- Rear half of the gold belt round a walking toy robot's waist. It hides the hip mechanism. 100,000 a year.
- Datum: the toy's middle, on the plane where front and rear belt halves meet; heights are above the floor.
- Waist above it: about 82 wide, reaching 25 behind the datum, with rounded corners, from 150 upward.
- The torso's battery pack overhangs from 157 upward.
- A torso tongue hangs inside. Its rear face is 23.8 behind the datum, with a pilot for a 2.6 mm tapping screw (head 4.9 across, 2.2 high) at height 145.
- Two thighs enter from below, 16.5 to 40.5 to each side at height 135, and swing fore and aft.
- The gearbox's underside is at 137.
- A child may pull it backward with 70 N.

The belt is visible trim with one simple pull direction, so it is moulded in ABS and plated gold. The wall is 1.6 mm.

Its top turns inward to an opening that follows the waist with about 0.3 mm of gap, so the joint looks closed. The underside stays open where the thighs swing. Only between them is there a floor, 27 mm wide, which leaves 3 mm to each thigh and passes under the gearbox.

One screw holds it. A boss 8.4 mm across reaches in to the tongue's face at 23.8 mm, so tightening clamps plastic on plastic and doesn't bend the wall. The head sinks into a 5.8 mm bore and bears on 1.6 mm of material. The 70 N pull on the ring between the 4.9 mm head and the 2.8 mm hole gives 70 / 12.7 = 5.5 MPa, which ABS carries easily.

The model, in CadQuery:

```python
"""Belt rear."""

from math import copysign, cos, hypot, pi, radians, sin, sqrt, tan
import cadquery as cq

STEP = 2.5
THIN_WALL = 1.6
SHELL_DRAFT = 2
BOSS_DRAFT = 0.7
FAR = 45  # a level beyond every skin
SCREW_HOLE = 2.8
WELL = 8.4
WELL_BORE = 5.5
BELT_LOW, BELT_TOP, BELT_SCREW_Z, BELT_SEAT = 134.6, 154.6, 145, 25.4
# Rows of a form: z, low x, high x, depth, roundness
BELT = ((BELT_LOW, -44.4, 44.4, 27.5, 5), (BELT_TOP, -44.2, 44.2, 27.5, 5))
BELT_STEP, BELT_END = 1.6, (1.6, 0.97, 0.95)
BELT_OPENING = ((150, -41.45, 41.45, 25.45, 3.5), (158, -41.45, 41.45, 25.45, 3.5))


def slant(angle):
    return tan(radians(angle))


def evenly(points, count, apart):
    """Points at count even steps along a chain of points."""
    run, picked = [0], []
    for a, b in zip(points, points[1:]):
        run.append(run[-1] + apart(a, b))
    for i in range(count + 1):
        s = run[-1] * i / count
        k = min(sum(r <= s for r in run) - 1, len(points) - 2)
        t = (s - run[k]) / (run[k + 1] - run[k])
        picked.append([a + (b - a) * t for a, b in zip(points[k], points[k + 1])])
    return picked


def stations(form, step, end=None, inset=0):
    """The form's rows at even steps over its surface, with its top end rounded, all lying inset under its skin."""
    first, last = form[0][0], form[-1][0]
    fine = []
    for i in range(401):
        t = (1 - cos(i * pi / 400)) / 2
        s, low, high, height, n = [a + (b - a) * t for a, b in zip(*form)]
        reach = last - s
        if end and reach < end[0]:
            fall = 1 - sqrt(max(1 - (1 - reach / end[0]) ** 2, 0))
            pinch = (high - low) / 2 * fall * (1 - end[1])
            low, high, height = low + pinch, high - pinch, height * (1 - fall * (1 - end[2]))
        fine.append((s, low, high, height, n))
    if inset:
        skin, fine = fine, []
        first, last = first - 1, last - (inset if end else -1)
        for i in range(201):
            s = first + (last - first) * (1 - cos(i * pi / 200)) / 2
            near = [(r, sqrt(max(inset ** 2 - (r[0] - s) ** 2, 0))) for r in skin if abs(r[0] - s) <= inset + 1e-6]
            if not skin[0][0] + inset - 1e-6 <= s <= skin[-1][0] - inset + 1e-6:
                near.append((skin[0 if s < (first + last) / 2 else -1], inset))
            fine.append((s, max(r[1] + d for r, d in near), *(min(r[k] - d for r, d in near) for k in (2, 3)),
                         min(near, key=lambda e: abs(e[0][0] - s))[0][4]))
        fine = [r for r in fine if r[2] - r[1] > 1.5 and r[3] > 0.6]

    def apart(a, b):
        return hypot(b[0] - a[0], max(abs(v - u) for u, v in zip(a[1:4], b[1:4])))

    length = sum(apart(a, b) for a, b in zip(fine, fine[1:]))
    rows = evenly(fine, max(round(length / (min(2 * step, STEP) if inset else step)), 10), apart)
    for _ in range(2):  # cut the corners between rows
        rows = [rows[0], *([u + (v - u) * t for u, v in zip(a, b)] for a, b in zip(rows, rows[1:]) for t in (0.25, 0.75)), rows[-1]]
    return evenly(rows, len(rows) * 3 // 4, apart)


def arch(row, tilt):
    """Points along one section of a half form. Its sides lean in and its plane tilts toward the middle, for draft."""
    s, low, high, height, n = row
    middle, half = (low + high) / 2, (high - low) / 2
    lean = min(slant(SHELL_DRAFT) * height, 0.6 * half)
    turns = [k * pi / 200 for k in range(201)]
    rise = [sin(t) ** (2 / n) if 0 < k < 200 else 0 for k, t in enumerate(turns)]
    fine = [(middle + (half - lean * r) * copysign(abs(cos(t)) ** (2 / n), cos(t)), height * r) for t, r in zip(turns, rise)]
    points = evenly(fine, 40, lambda a, b: hypot((a[0] - b[0]) / half, (a[1] - b[1]) / height))
    return [cq.Vector(across, up, s - tilt * up) for across, up in points]


def hull(form, step, end=None, inset=0):
    """The solid rear half of a form, skinned through its stations."""
    first, last = form[0][0], form[-1][0]
    arches = [arch(row, slant(SHELL_DRAFT) * (2 * row[0] - first - last) / (last - first)) for row in stations(form, step, end, inset)]
    skin = cq.Face.makeSplineApprox(arches, tol=0.02, minDeg=3, maxDeg=3)
    edges = sorted(skin.Edges(), key=lambda e: abs(e.positionAt(0.5).y))
    rails, ends = edges[:2], edges[2:]
    chords = [cq.Edge.makeLine(e.startPoint(), e.endPoint()) for e in ends]
    loops = [[*rails, *chords], *([e, c] for e, c in zip(ends, chords))]
    faces = [cq.Face.makeFromWires(cq.Wire.assembleEdges(loop)) for loop in loops]
    return cq.Workplane(obj=cq.Solid.makeSolid(cq.Shell.makeShell([skin, *faces])))


def peg(d, start, end, draft=BOSS_DRAFT):
    """A round boss or hole on the screw's axis, d across at level start and widening by draft toward level end."""
    long = end - start
    return cq.Solid.makeCone(d / 2, d / 2 + long * slant(draft), long, cq.Vector(0, start, BELT_SCREW_Z), cq.Vector(0, 1, 0))


# Floor between the legs, and the screw's seat
floor = cq.Workplane("XZ", origin=(0, 28, BELT_LOW - 1)).rect(27, 6).extrude(28, taper=BOSS_DRAFT)
room = (
    hull(BELT, BELT_STEP, BELT_END, THIN_WALL)
    .cut(floor)
    .cut(peg(WELL, BELT_SEAT - THIN_WALL, FAR))
)

screw_hole = cq.Workplane("XZ", origin=(0, FAR, BELT_SCREW_Z)).circle(SCREW_HOLE / 2).extrude(FAR - 20)

result = (
    hull(BELT, BELT_STEP, BELT_END)
    .cut(room)
    .cut(hull(BELT_OPENING, STEP))
    .cut(peg(WELL_BORE + 0.3, BELT_SEAT, FAR))
    .cut(screw_hole)
)
```
